Between a rover's central rocker block and each leg gearbox runs a tube that houses the leg's motor and carries the wheel's load. From the gearbox face as datum, the block's face is 102 mm away. The gearbox has a 42 mm bore, with a bearing's outer ring 2 mm inside it, eight M3 threads on a 50 mm circle and a 3 mm dowel on that circle. The block has a 44 mm bore, six M4 threads on a 54 mm circle and a 4 mm dowel on that circle, on the same side. Each dowel lies midway between two threads. The motor is 38 mm across and runs on into the block; its front face must lie at 7 mm, with a 22 mm pilot and four M3 threads on a 31 mm circle. Bending reaches 97 N m at the gearbox and 134 N m at the block, with up to 50 N m of twist. Eight a year, for dusty ground.

The motor's seat and the gearbox's bore must share one axis, or the motor's shaft binds in the gearbox. That makes it a turned part, in 6061-T6.

At the gearbox a ring 41.9 mm across enters the bore by 1.9 mm, which centres the tube and stops 0.1 mm short of the bearing. At the block a 44 mm spigot goes in 3 mm. A 7 mm web carries the motor on countersunk screws. Behind it the bore is 39 mm, half a millimetre clear round the motor.

Each 5 mm flange is followed by a neck 44 mm across, so that the heads of the flange screws have room and can be reached from the side. The necks are the weakest section, with a 2.5 mm wall: 134 N m over 3,200 mm³ is 42 MPa. Between them the tube is 54 mm outside, relieved to 47 mm inside to save weight.

The dowel holes have 0.03 mm of play. They clock the gearbox to the block, which screws in clearance holes can't do.

The model, in FreeCAD:

```python
"""Motor tube."""

import math
import FreeCAD as App
import Part
from FreeCAD import Vector

UP = Vector(0, 0, 1)
DOWN = Vector(0, 0, -1)
LEAD_IN = 0.5
DOWEL_PLAY = 0.03
CLEAR = {3: 3.4, 4: 4.5}
SUNK_HEAD = 2.24  # head over thread, ISO 10642


def ring(radius, count, start=0, z=0):
    """Points evenly spaced on a circle about Z."""
    angles = [math.radians(start + 360 * i / count) for i in range(count)]
    return [Vector(radius * math.cos(a), radius * math.sin(a), z) for a in angles]


BLOCK_HALF = 40
BLOCK_TUBE_CIRCLE = 27
GEARBOX_Y = 196
CASE_HALF = 28
CASE_LENGTH = 54
WORM_CAP_CIRCLE = 25
MOTOR_WEB = 7
TUBE_LENGTH = GEARBOX_Y - CASE_LENGTH - BLOCK_HALF
TUBE_RECESS_R, TUBE_RECESS_Z = 23.5, (34, TUBE_LENGTH - 35)  # lightening
TUBE_DOWELS = (Vector(0, -WORM_CAP_CIRCLE, 0), Vector(0, -BLOCK_TUBE_CIRCLE, TUBE_LENGTH))  # they clock the gearbox to the block
MOTOR_R = 19
MOTOR_CIRCLE = 15.5
MOTOR_PILOT = 22


def chamfered(profile):
    """The corners of a turned profile; a third number is that corner's chamfer."""
    corners = []
    for before, p, after in zip(profile[-1:] + profile, profile, profile[1:] + profile[:1]):
        v = Vector(p[0], 0, p[1])
        if len(p) > 2:
            for q in (before, after):
                corners.append(v + (Vector(q[0], 0, q[1]) - v).normalize() * p[2])
        else:
            corners.append(v)
    return corners


def turn(profile):
    """Revolves a profile of (radius, z) about Z."""
    corners = chamfered(profile)
    face = Part.Face(Part.makePolygon(corners + corners[:1]))
    return face.revolve(Vector(0, 0, 0), UP, 360)


def drill(shape, points, way, d, depth):
    """Holes from each point along way."""
    return shape.cut([Part.makeCylinder(d / 2, depth, p, way) for p in points])


def countersink(shape, points, way, size, depth):
    head, bore = SUNK_HEAD * size / 2, CLEAR[size] / 2
    sink = head - bore
    tools = []
    for p in points:
        cone = Part.makeCone(head, bore, sink, p, way)
        tools.append(cone.fuse(Part.makeCylinder(bore, depth - sink, p + way * sink, way)))
    return shape.cut(tools)


def recess(shape, radius, span):
    """Widens a bore along Z between two heights."""
    return shape.cut(Part.makeCylinder(radius, span[1] - span[0], Vector(0, 0, span[0])))


MOTOR_TUBE = [(MOTOR_PILOT / 2 + 0.05, 0), (19.8, 0), (19.8, -1.9), (20.96, -1.9, 0.3), (20.96, 0), (CASE_HALF, 0, LEAD_IN), (CASE_HALF, 5, LEAD_IN), (22, 5), (22, 29), (27, 29, 1.5),
              (27, TUBE_LENGTH - 30, 1.5), (22, TUBE_LENGTH - 30), (22, TUBE_LENGTH - 5), (33, TUBE_LENGTH - 5, LEAD_IN), (33, TUBE_LENGTH, LEAD_IN), (21.98, TUBE_LENGTH),
              (21.98, TUBE_LENGTH + 3, LEAD_IN), (MOTOR_R + 0.5, TUBE_LENGTH + 3, LEAD_IN), (MOTOR_R + 0.5, MOTOR_WEB), (MOTOR_PILOT / 2 + 0.05, MOTOR_WEB)]

tube = turn(MOTOR_TUBE)
tube = recess(tube, TUBE_RECESS_R, TUBE_RECESS_Z)
tube = drill(tube, ring(WORM_CAP_CIRCLE, 8, 22.5), UP, CLEAR[3], 5)
tube = drill(tube, ring(BLOCK_TUBE_CIRCLE, 6, 0, TUBE_LENGTH), DOWN, CLEAR[4], 5)
for p, way, d in zip(TUBE_DOWELS, (UP, DOWN), (3, 4)):
    tube = drill(tube, [p], way, d + DOWEL_PLAY, 5)
tube = countersink(tube, ring(MOTOR_CIRCLE, 4, 45), UP, 3, MOTOR_WEB)

result = tube
Part.show(result)
```
